At a serving robot's wrist, a sheet-metal hand leaves the open end of the forearm tube and steps inward. Seen from above, a gap stays beside it. Close that gap.

Datum: the middle of the tube's end; "out" is away from the robot.
- Tube inside 42 mm wide, top wall 4 mm thick.
- The hand is 3 mm thick and nearly as high as the tube's inside. Its middle line runs 19.5 mm out until 4 mm past the end, then slants to 4 mm out at 25 mm past the end.
- A 3.4 mm hole in the top wall, 16 mm inside the end and 7 mm inward, for an M3 x 8 screw from above.
- A cable passes below.
- The other arm is a mirror image; one shape for both would save stock.
- No load. 120 a year.

Seen from above the gap is a triangle, so a flat plate just under the tube's top wall can close it. I cut it by laser from 3 mm aluminium.

Inside the tube it is a tongue, 38.4 mm wide and 29 mm long, with 0.3 mm of play to the inner wall and to the hand. That keeps it from turning about its single screw. Outside, it runs to a blunt point 22 mm past the end, its slanted edge following the hand about 1 mm away, so that the hand's bend may vary a little. All corners are rounded by 3 mm.

The M3 hole is tapped in the plate. The screw passes 4 mm of tube wall and has 4 mm left for 3 mm of thread, so it barely shows below and leaves the cable alone. The plate is flat and tapped right through, so turned over it fits the other arm.

CAD program (build123d, mm):

```python
"""Wrist cover. Lies under the forearm's top wall and fills the corner behind the hand's joggle.

x runs out from the tube's middle. The tube's end is at y = -242, and the hand leaves it toward -y. z = 0 is the middle of the plate's thickness.
"""

from collections import namedtuple
from build123d import *

PITCH = {3: 0.5, 4: 0.7, 5: 0.8, 6: 1, 8: 1.25}
Bore = namedtuple("Bore", "at along d depth tap drilled", defaults=(False, 0))


def bores(holes):
    """The solids that these holes take away."""
    solids = []
    for h in holes:
        way = Vector(h.along).normalized()
        solids.append(Solid.make_cylinder(h.d / 2, h.depth + 1, Plane(Vector(h.at) - way, z_dir=way)))
        if h.drilled:
            solids.append(Solid.make_cylinder((h.d - PITCH[h.d]) / 2, h.drilled, Plane(h.at, z_dir=way)))
    return solids


THICK = 3  # aluminium sheet, of the cover and of the hand
TUBE_WIDE = 50
TUBE_WALL = 4
WRIST_Y = -242
WRIST_SCREW = (-7, -226)  # x and y: 7 inward, 16 inside the tube's end
HAND_LEG_X, HAND_X = TUBE_WIDE / 2 - TUBE_WALL - THICK / 2, 4  # the sheet's middle inside the tube, and at the palm
HAND_START = -209
WRIST_BENDS = (-246, -267)
WRIST_COVER_HOLES = [Bore((*WRIST_SCREW, THICK / 2), (0, 0, -1), 3, THICK, True)]

inner, outer, palm = TUBE_WALL + 0.3 - TUBE_WIDE / 2, HAND_LEG_X - THICK / 2 - 0.3, HAND_X - THICK / 2 - 1
with BuildPart() as cover:
    with BuildSketch() as outline:
        Polygon((inner, HAND_START - 4), (inner, WRIST_Y), (palm, WRIST_BENDS[1] + 1), (outer, WRIST_BENDS[0] + 2), (outer, HAND_START - 4), align=None)
        fillet(outline.vertices(), 3)
    extrude(amount=THICK / 2, both=True)
    add(bores(WRIST_COVER_HOLES), mode=Mode.SUBTRACT)

result = cover.part
```
